Small mower blades, 0.6 mm thick and 18 wide with a 6.3 mm hole, must swing freely on a spinning disc and fold back when they hit a stone. This screw is the pivot. It goes up into a brass M4 insert, 6 mm long, whose face is flush with the boss that holds it under the disc. The disc turns at 2,800 rpm with the pivot 63.5 mm from its centre, and the blade pulls outward with about 15 N, far more for an instant when it strikes. Sap, grit and water get everywhere, and the owner changes blades several times a season with a hand tool. Six go into each mower, so we need 180,000 a year.

If the thread clamped the blade, it couldn't fold back. So a shoulder bottoms on the insert's face and takes the tightening, and the blade is left loose on it. The shoulder is 6 mm in diameter, 0.3 mm under the blade's hole, and 1.6 mm long. That gives the 0.6 mm blade 1 mm of end play, so dried sap is less likely to jam it.

At 180,000 a year the screw is cold-headed in stainless 304 and its thread rolled, with little waste and no rust. The head is 11 mm across, well over the blade's hole, and only 2.6 mm high so that it drags little through the grass. A 3 mm hexagon socket, 2 mm deep, takes a common key.

The weakest section is where the thread begins, 1 mm inside the insert, with a core of 3.14 mm. With the blade's middle at most 1.3 mm outside the insert, 15 N bends it with 35 N mm, about 11 MPa. The rest is reserve for stones. The M4 thread ends 6 mm in, the full length of the insert.

With a plain thread, only friction would keep the screw from working loose. The tightening stretches little more than the 1 mm neck, so a slight settling or a few blows could free it, and a screw that backs out throws its blade. So after rolling, the thread gets a nylon locking patch 3 mm long, starting 1 mm from the tip, which grips the insert even when the tightening is lost. The patch wears with use, so each set of blades comes with new screws.

The part in CadQuery (millimetres):

```python
"""Blade screw."""

import math

import cadquery as cq

BLADE = (35, 18, 0.6)
BLADE_PLAY = 0.7


def turned(profile):
    """A profile (radius, z) revolved about z."""
    return cq.Workplane("XZ").polyline(profile).close().revolve(360, (0, 0), (0, 1))


def blade_screw_profile():
    """About the shoulder's end, which bears on the disc's insert."""
    head, neck = -BLADE[2] - 0.3 - BLADE_PLAY, 1.62
    # The M4 thread runs from z = 1 to 6, with a nylon locking patch from z = 2 to 5
    return [(0, head - 2.6), (4.8, head - 2.6), (5.5, head - 1.9), (5.5, head), (3, head), (3, 0), (neck, 0), (neck, 1), (2, 1), (2, 6), (0, 6)]


profile = blade_screw_profile()
socket = (
    cq.Workplane("XY")
    .workplane(offset=profile[0][1])
    .polygon(6, 2 * 1.5 / math.cos(math.pi / 6))
    .extrude(2)
)
screw = turned(profile).cut(socket)

result = screw
```
